Design the right-handed propeller for a small ducted thruster that works equally often in both directions. It should give about 40 N at 3,300 rpm from 0.4 N m; peaks are 50 N and 0.64 N m.

The motor sits inside the hub. Measured from the rotor plate's back face toward the motor:
- magnet ring, 36 mm across, from 2.5 to 29.5
- fixed motor base, 42 across, starting at 31.5; wear may bring the propeller up to 1 mm closer
- fixed tail cone, 42 across, ending at -4; it is hollow and open toward the propeller, 38 inside, and wear from running astern may bring the propeller up to 1 mm closer to it too
- duct bore, 80

The rotor plate offers two M3 threads at 11 mm either side of the axis and four 4 mm water holes on radius 11.5, at 60, 120, 240 and 300 degrees. A 9 mm clip stands out at its centre. The motor is cooled by water through those holes. Weed and grit are normal. Twenty a year.

The hub is a cup that fits over the magnets: 42 mm outside, level with the parts before and behind it, and 36.5 inside. Its rim ends at 30, so it still clears the motor base after 1 mm of wear. Its back, at -2.5, clears the tail cone likewise, and the screw heads turn inside the cone.

Three blades reach 77 mm, 1.5 short of the duct. The pitch is 75 mm at every radius, which turns the blade from 30 degrees at the hub to 17 at the tip. Sections are ellipses, the same from both sides, because it runs astern as often as ahead. They thin from about 3.1 mm at the hub to 1.8 at the tip. At peak, thrust and torque put about 18 N on a blade, 10 mm out from the hub: 180 N mm on 22 mm³, or 8 MPa.

PA12 carries that, and powder printing makes twisted blades without a mould. The 2.5 mm floor has two screw holes, four water holes that match the plate's, and a 10 mm hole round the clip.

CAD program (FreeCAD, mm):

```python
"""Right propeller. z runs toward the motor; the rotor plate's back face lies at z = 1.5, so each z is 1.5 more than the brief's measure."""

import math
import FreeCAD as App
import Part
from FreeCAD import Vector

M3_CLEAR = 3.4
HUB_R = 21
FLUSH_D, FLUSH_R, FLUSH_ANGLES = 4, 11.5, (60, 120, 240, 300)  # the propeller's own pressure drives water through the motor
CLIP_D = 9
ROTOR_BACK = 1.5
PROP_SCREW_X = 11
PROP_D, PROP_PITCH, BLADES, BLADE_S = 77, 75, 3, 17
PROP_BACK, PROP_FRONT, PROP_BORE = -1, 31.5, 36.5  # the cup still clears the motor base after 1 mm of wear
BLADE_ROWS = ((15, 22, 3.4), (23, 24, 3), (31, 27, 2.4), (39, 28, 1.8))  # radius, chord, thickness
ORIGIN = Vector(0, 0, 0)
Z_AXIS = Vector(0, 0, 1)


def polar(r, angle):
    return (r * math.cos(math.radians(angle)), r * math.sin(math.radians(angle)))


FLUSH_HOLES = [polar(FLUSH_R, a) for a in FLUSH_ANGLES]


def make_left_propeller():
    """Three blades of even pitch on a cup that fits over the magnet ring."""
    rows = []
    for r, chord, thick in BLADE_ROWS:
        pitch_angle = math.atan(PROP_PITCH / (2 * math.pi * r))
        c, s = math.cos(pitch_angle), math.sin(pitch_angle)
        center = Vector(r, 0, BLADE_S)
        ellipse = Part.Ellipse(
            center + Vector(0, c, -s) * (chord / 2),
            center + Vector(0, s, c) * (thick / 2),
            center,
        )
        rows.append(Part.Wire([ellipse.toShape()]))
    blade = Part.makeLoft(rows, True, False, False, 8)
    # the cylinder's seam is turned away from the blade
    tip = Part.makeCylinder(PROP_D / 2, 2 * PROP_FRONT, Vector(0, 0, -PROP_FRONT))
    blade = blade.common(tip.rotated(ORIGIN, Z_AXIS, 180))

    # the hub's seam lies between two blades
    hub = Part.makeCylinder(HUB_R, PROP_FRONT - PROP_BACK, Vector(0, 0, PROP_BACK))
    hub = hub.rotated(ORIGIN, Z_AXIS, 60)
    hub = hub.fuse([blade.rotated(ORIGIN, Z_AXIS, i * 360 / BLADES) for i in range(BLADES)])
    hub = hub.cut(Part.makeCylinder(PROP_BORE / 2, PROP_FRONT, Vector(0, 0, ROTOR_BACK)))
    hub = hub.cut(Part.makeCone(PROP_BORE / 2 - 1, PROP_BORE / 2 + 0.6, 1.6, Vector(0, 0, PROP_FRONT - 1.6)))  # lead-in

    holes = [(0, 0, CLIP_D / 2 + 0.5)]  # shuts the clip in
    holes += [(x, 0, M3_CLEAR / 2) for x in (-PROP_SCREW_X, PROP_SCREW_X)]
    holes += [(x, y, FLUSH_D / 2) for x, y in FLUSH_HOLES]
    for x, y, radius in holes:
        hub = hub.cut(Part.makeCylinder(radius, ROTOR_BACK - PROP_BACK + 2, Vector(x, y, PROP_BACK - 1)))
    return hub


left = make_left_propeller()
result = left.mirror(ORIGIN, Vector(0, 1, 0))
Part.show(result)
```
